A small servo motor drives a pinion deep inside a robot's elbow. One removable part must hold motor, coupling and pinion shaft in line. Positions are in mm from the motor's flange face, toward the pinion.

- Motor: 40 square, pilot Ø30 × 3, two M4 screws on Ø46.
- Coupling: Ø20, from 15 to 43, with clamp screws at about 20 and 38 to be reached from the side.
- Pinion shaft: bearings 8 × 19 × 6 at 43.5 and 10 × 19 × 5 at 105, then a 12 × 22 × 4 lip seal at 110.5. Tooth force 85 N at 122.5.
- Housing: a Ø63 recess from 0 to 8, with two M4 threads in its floor on Ø52, 45° round from the motor's screws, a Ø32 bore from 8 to 16, and a Ø30 bore through a wall from 106 to 113. Grease beyond that wall must not pass.
- The pinion meshes at a fixed centre distance.
- 1,500 a year.

Everything here is round and must share one axis, so the quill is turned from 6061-T6 and bored from both ends.

A Ø62 flange, 8 mm thick, sinks into the recess, is held there by two M4 screws beside the motor, and carries the motor on M4 threads. A Ø32 pilot behind it and the Ø30 nose in the far wall fix the pinion's place at two points about 98 mm apart. The tooth force overhangs the front bearing, which sees 85 × 76/61 = 106 N. That is little, so aluminium will do.

The bore is Ø22 round the coupling, leaving 1 mm. It narrows to Ø16 between the bearings, which gives each outer ring a shoulder. Their seats are 0.01 mm under size.

A groove for a 2 mm O-ring lies inside the wall's bore; with the lip seal it keeps the grease back. Two 9 mm side holes reach the coupling's screws.

CAD program (OpenSCAD, mm):

```openscad
// Roll quill, drawn along z toward the pinion; the motor's flange face lies at z = 20.

$fn = 96;

FIT = 0.03;
GRIP = 0.01;  // on the seat of a bearing ring that is pressed
CLEAR_M4 = 4.5;
GLAND = 1.5;  // depth of the recess for an O-ring of 2 mm cord
CASING_BACK = 20;
CASING_WALL = 8;
WRIST_MOTOR_PCD = 46;
WRIST_MOTOR_SCREW = 4;
ROLL_MOTOR_PILOT = 30;
EDGE = 0.3;  // chamfer of the sharp edges

QUILL_SEAT_X = CASING_BACK + CASING_WALL;
QUILL_SCREW_Z = 26;
QUILL_FLANGE = 62;
QUILL_PILOT = 32;
QUILL_D = 30;

SEAL_SEAT = 22;
SEAL_WIDTH = 4;
QUILL_BEARINGS = [63.5, 125];
QUILL_SEAL_X = 130.5;
QUILL_RING_X = 130;
ROLL_PINION_KEY = 57.5;
QUILL_END = QUILL_SEAL_X + SEAL_WIDTH;

BORE = 22;
BEARING_SEAT = 19 - GRIP;
BEARING_SHOULDER = 16;
eps = 0.1;

// Corners [r, z] along the outside
outside = [
    [QUILL_FLANGE / 2 - EDGE, CASING_BACK],
    [QUILL_FLANGE / 2, CASING_BACK + EDGE],
    [QUILL_FLANGE / 2, QUILL_SEAT_X - EDGE],
    [QUILL_FLANGE / 2 - EDGE, QUILL_SEAT_X],
    [(QUILL_PILOT - FIT) / 2, QUILL_SEAT_X],
    [(QUILL_PILOT - FIT) / 2, QUILL_SEAT_X + 7 - EDGE],
    [(QUILL_PILOT - FIT) / 2 - EDGE, QUILL_SEAT_X + 7],
    [(QUILL_D - FIT) / 2, QUILL_SEAT_X + 7],
    [(QUILL_D - FIT) / 2, QUILL_RING_X - 1.5],
    [QUILL_D / 2 - GLAND, QUILL_RING_X - 1.5],
    [QUILL_D / 2 - GLAND, QUILL_RING_X + 1.5],
    [(QUILL_D - FIT) / 2, QUILL_RING_X + 1.5],
    [(QUILL_D - FIT) / 2, QUILL_END - EDGE],
    [(QUILL_D - FIT) / 2 - EDGE, QUILL_END]
];

// Corners [r, z] along the bore, from the pinion's end back to the motor
inside = [
    [SEAL_SEAT / 2 + EDGE, QUILL_END],
    [SEAL_SEAT / 2, QUILL_END - EDGE],
    [SEAL_SEAT / 2, QUILL_SEAL_X],
    [BEARING_SEAT / 2 + EDGE, QUILL_SEAL_X],
    [BEARING_SEAT / 2, QUILL_SEAL_X - EDGE],
    [BEARING_SEAT / 2, QUILL_BEARINGS[1]],
    [BEARING_SHOULDER / 2 + EDGE, QUILL_BEARINGS[1]],
    [BEARING_SHOULDER / 2, QUILL_BEARINGS[1] - EDGE],
    [BEARING_SHOULDER / 2, QUILL_BEARINGS[0] + 6 + EDGE],
    [BEARING_SHOULDER / 2 + EDGE, QUILL_BEARINGS[0] + 6],
    [BEARING_SEAT / 2, QUILL_BEARINGS[0] + 6],
    [BEARING_SEAT / 2, QUILL_BEARINGS[0] + EDGE],
    [BEARING_SEAT / 2 + EDGE, QUILL_BEARINGS[0]],
    [BORE / 2, QUILL_BEARINGS[0]],
    [BORE / 2, CASING_BACK + 3.5 + EDGE],
    [BORE / 2 + EDGE, CASING_BACK + 3.5],
    [ROLL_MOTOR_PILOT / 2, CASING_BACK + 3.5],
    [ROLL_MOTOR_PILOT / 2, CASING_BACK + EDGE],
    [ROLL_MOTOR_PILOT / 2 + EDGE, CASING_BACK]
];

module flange_hole(d) {
    translate([0, 0, CASING_BACK - eps])
        cylinder(d = d, h = CASING_WALL + 2 * eps);
}

difference() {
    rotate_extrude()
        polygon(concat(outside, inside));

    for (y = [-QUILL_SCREW_Z, QUILL_SCREW_Z])
        translate([0, y, 0])
            flange_hole(CLEAR_M4);

    for (angle = [45, 225])
        rotate([0, 0, angle])
            translate([WRIST_MOTOR_PCD / 2, 0, 0])
                flange_hole(WRIST_MOTOR_SCREW);

    // to the coupling's screws
    for (z = [40.5, ROLL_PINION_KEY])
        translate([QUILL_D / 2 - 6, 0, z])
            rotate([0, 90, 0])
                cylinder(d = 9, h = 6 + eps);
}
```
